A robot arm stands on this hollow column, which also houses its lowest drive and takes in the supply cable. Heights count from the stand. At z = 13.5 it stands in a plate's recess, 148.2 mm across and 1.5 mm deep, with eight 5.5 mm holes on a 136 mm circle, the first at 22.5°, and a dowel hole at 90° for a 5 × 12 mm pin. At z = 144 it meets a ring with the same pattern and a spigot 119.84 mm across and 3 mm long. Both neighbours are flat from 120 to 148 mm diameter, and both joints must keep out splashes.

The drive, 102 mm across, is lowered in from above. A loop of leads needs 126 mm of clear diameter between z = 51 and 63. At z = 59, opposite the dowels, sits an M20 × 1.5 panel connector with a 27 mm sealing flange. The column takes 357 Nm of tilt or twist. Build 300 a year, and keep them light.

Both ends need metal for screws and seals, while the middle needs room for the lead loop. I turn the column from thick 6061-T6 tube, 148 mm outside. Collars 17 mm long with a 120 mm bore stay at the ends, and a boring tool opens the middle to 137 mm. That clears the loop and removes 0.89 kg.

The 5.5 mm wall is far stronger than the load asks: 357 Nm bends it to about 4 MPa. The connector uses its thickness. A flat 28 mm across, 72.5 mm from the axis, seats the sealing flange and still leaves 4 mm of metal for the M20 thread at its thinnest.

Each collar has eight blind M5 threads, drilled 14 mm deep so that they end inside it, and a tight dowel hole. An O-ring groove of 123 to 127 mm diameter, 1.2 mm deep, lies inside the screws in each end face, so the screw holes need no seals of their own.

The model, in CadQuery:

```python
"""Pedestal."""

import cadquery as cq

PITCH = {2: 0.4, 2.5: 0.45, 3: 0.5, 4: 0.7, 5: 0.8, 6: 1, 20: 1.5}
LEAD = 0.5  # lead-in chamfer
SNUG = 0.02
GLAND_W = 2
GLAND_H = 1.2
BASE_PIN = (5, 12)
PIN_ROOM = 1.5
PLATE_T = 15
PLATE_SEAT = 1.5
PEDESTAL_D, PEDESTAL_TOP = 148, 144
PEDESTAL_BORE, PEDESTAL_ROOM, PEDESTAL_COLLAR = 120, 137, 17
PEDESTAL_O_RING = 123  # in both end faces, inside the screws
PEDESTAL_SCREW = 5
PEDESTAL_SCREWS = 8
PEDESTAL_CIRCLE = 136
INLET_Z, INLET_D, INLET_THREAD, INLET_FLAT = 59, 27, 20, 72.5  # cable connector, M20 x 1.5
PEDESTAL_FOOT = PLATE_T - PLATE_SEAT


def thread_depth(d):
    return 2 * d + 2 * PITCH[d]


def drill_depth(d):
    return thread_depth(d) + 3 * PITCH[d]


def pin_depth(pin):
    return pin[1] / 2 + PIN_ROOM


def make_pedestal():
    pedestal = (
        cq.Workplane("XY", origin=(0, 0, PEDESTAL_FOOT))
        .circle(PEDESTAL_D / 2)
        .circle(PEDESTAL_BORE / 2)
        .extrude(PEDESTAL_TOP - PEDESTAL_FOOT)
        .faces("<Z").edges().chamfer(LEAD)
        .faces(">Z").edges(cq.selectors.RadiusNthSelector(0)).chamfer(LEAD)
    )
    room = (
        cq.Workplane("XY", origin=(0, 0, PEDESTAL_FOOT + PEDESTAL_COLLAR))
        .circle(PEDESTAL_ROOM / 2)
        .extrude(PEDESTAL_TOP - PEDESTAL_FOOT - 2 * PEDESTAL_COLLAR)
    )
    pedestal = pedestal.cut(room)

    for z, inward in ((PEDESTAL_TOP, -1), (PEDESTAL_FOOT, 1)):
        end = cq.Workplane("XY", origin=(0, 0, z))
        screws = end.polarArray(PEDESTAL_CIRCLE / 2, 180 / PEDESTAL_SCREWS, 360, PEDESTAL_SCREWS)
        threads = screws.circle(PEDESTAL_SCREW / 2).extrude(inward * thread_depth(PEDESTAL_SCREW))
        cores = screws.circle((PEDESTAL_SCREW - PITCH[PEDESTAL_SCREW]) / 2).extrude(inward * drill_depth(PEDESTAL_SCREW))
        pin = end.moveTo(0, PEDESTAL_CIRCLE / 2).circle((BASE_PIN[0] - SNUG) / 2).extrude(inward * pin_depth(BASE_PIN))
        gland = end.circle(PEDESTAL_O_RING / 2 + GLAND_W).circle(PEDESTAL_O_RING / 2).extrude(inward * GLAND_H)
        pedestal = pedestal.cut(threads).cut(cores).cut(pin).cut(gland)

    inlet = cq.Workplane("XZ", origin=(0, -INLET_FLAT, INLET_Z))
    flat = inlet.circle(INLET_D / 2 + 0.5).extrude(5)
    thread = inlet.circle(INLET_THREAD / 2).extrude(-10)
    return pedestal.cut(flat).cut(thread)


result = make_pedestal()
```
